- For opening a spark-screen door in front of a wood fire, with a thick glove or the hook of a poker.
- Each fireplace has two such doors: 2,400 a year.
- Datum: front face of the screen's frame, at mid-height, in the middle of the upright border along its free edge.
- The frame is 3 mm mild steel, with an upright border 22 mm wide to fasten to. It can be welded.
- The other door's handle is centred 26 mm to the side.
- Shut glass doors stand 69 mm ahead of the frame.
- The screen lets go at about 10 N; allow 50 N of pull.
- It gets as hot as the screen.

No grip material stays cool here, so the handle is an open steel loop made for a glove or a hook. It is a strip of 3 mm S235, 16 mm wide, laser-cut, folded four times and spot-welded by its two feet.

The opening is 88 mm high and 30 mm deep, enough for gloved fingers. It stands out 33 mm, less than half the way to the glass doors. At 16 mm it fits on the 22 mm border and leaves 10 mm to its neighbour.

If the loop's front were a simple beam between its legs, 50 N in the middle would give 50 × 91/4 = 1.1 N·m. On a 16 × 3 mm section that is 47 MPa, so the strip needs no rib. Stove paint goes on after welding.

CAD program (CadQuery, mm):

```python
"""Screen handle. It gets as hot as the screen: the loop takes a gloved hand or the poker."""

import cadquery as cq

PLATE = 3
SCREEN_GRIP = (16, 30, 88)

width, depth, z = SCREEN_GRIP[0], SCREEN_GRIP[1], SCREEN_GRIP[2] / 2
end = z + 22

handle = (
    cq.Workplane("YZ")
    .polyline([
        (0, -end), (0, -z), (-depth, -z), (-depth, z), (0, z), (0, end),
        (-PLATE, end), (-PLATE, z + PLATE), (-depth - PLATE, z + PLATE),
        (-depth - PLATE, -z - PLATE), (-PLATE, -z - PLATE), (-PLATE, -end),
    ])
    .close()
    .extrude(width / 2, both=True)
)

# inside of the bends, then outside
handle = (
    handle.edges("|X and (not (<Y or >Y))")
    .filter(lambda e: abs(e.Center().z) < end - 1)
    .fillet(PLATE)
)
handle = (
    handle.edges("|X and (<Y or >Y)")
    .filter(lambda e: abs(e.Center().z) < end - 1)
    .fillet(2 * PLATE)
)

result = handle
```
